Rating data must stay readable on a current transformer for its whole life, under a clear cover and in warm indoor air. The place for it is a raised plastic pad, 36.5 mm long and 26.4 mm wide, whose two halves meet in a lengthwise line down its middle. Its two ends are rounded over at 0.8 mm radius, which leaves 34.9 mm of flat along the top. Measured from the pad's centre, an M4 screw passes through a 4.5 mm hole there, and a 7.5 mm post of the cover presses round that hole. The post allows 0.1 mm between itself and the pad. The need is 20,000 a year.

The post sets the thickness: a self-adhesive polyester film of 0.1 mm fills the space left for it, so the cover sits down without a gap or a strain. Film also follows the slight ridge where the two halves of the pad meet, which a stiff plate would bridge.

The outline is 35 × 23 mm, 0.75 mm short of the pad at each end and 1.7 mm at each side, so no edge hangs over. Placing by eye is not close enough, though: the film's hole clears the M4 screw by only 0.25 mm all round, and the film already reaches 0.05 mm onto the rounding at each end. A 4.4 mm pin stood in the pad's hole centres the film within 0.1 mm, and is drawn out before the cover goes on. Corners of 2 mm radius are less likely to lift than sharp ones and suit a steel-rule die. The 4.5 mm hole in the centre matches the one in the pad.

Since the film lies across the joint, the halves cannot be parted without cutting or peeling it.

The model, in FreeCAD:

```python
"""Label."""

import FreeCAD as App
import Part
from FreeCAD import Vector

LABEL_L, LABEL_W, LABEL_T, LABEL_R = 35, 23, 0.1, 2
SEAL_HOLE_D = 4.5

label = Part.makeBox(LABEL_W, LABEL_L, LABEL_T, Vector(-LABEL_W / 2, -LABEL_L / 2, 0))
corners = [
    e for e in label.Edges
    if abs(e.Vertexes[0].X - e.Vertexes[1].X) < 1e-6
    and abs(e.Vertexes[0].Y - e.Vertexes[1].Y) < 1e-6
]
label = label.makeFillet(LABEL_R, corners)
label = label.cut(Part.makeCylinder(SEAL_HOLE_D / 2, LABEL_T + 2, Vector(0, 0, -1)))

result = label
Part.show(result)
```
